This is one side wall of the box that forms a rock breaker's boom. The datum is the boom's foot pin, x along the boom and y up, in mm.

- Top and bottom walls, 12 thick and 276 wide, lie between the two sides, with their outer faces at y = ±140. The top runs from x = 190 to 2,020, the bottom from 270 to 2,020.
- Thick pin cheeks lie flat on its outside at both ends. Between x = 890 and 1,285 the box stands alone.
- With the boom at its lowest, the post's front edge passes through (204, -51) and (244, -140), and must not be touched.
- Load on the bare box: 165 kN·m of bending and 353 kN of pull.
- The arm's mass counts, as it hangs far out. Needed: 120 a year.

Two sides and two flanges make a box 300 wide and 280 deep. With 12 mm walls its modulus is 1.16 million mm³ and its area 13,300 mm². The load gives 142 MPa of bending and 26 MPa of pull, 168 MPa together. S355 carries that with a margin of two for weight and shocks, and each side weighs only 47 kg.

The plate is flat, without holes, and laser-cut. The pins enter through the cheeks outside it, so it needs no bores of its own. Its edges end flush with the outer faces of the top and bottom walls, which are welded along them.

The rear end slopes from x = 190 at the top to 270 at the bottom. A square end at 190 would run into the post when the boom is down; the slope clears it by about 23 mm.

The model, in CadQuery:

```python
"""Boom side."""

import cadquery as cq

WALL = 12
BOOM_DEPTH = 280
BOOM_START = 190
BOOM_CHIN = 270
BOOM_END = 2020

half = BOOM_DEPTH / 2
result = (
    cq.Workplane("XY")
    .polyline([(BOOM_CHIN, -half), (BOOM_END, -half), (BOOM_END, half), (BOOM_START, half)])
    .close()
    .extrude(WALL)
)
```
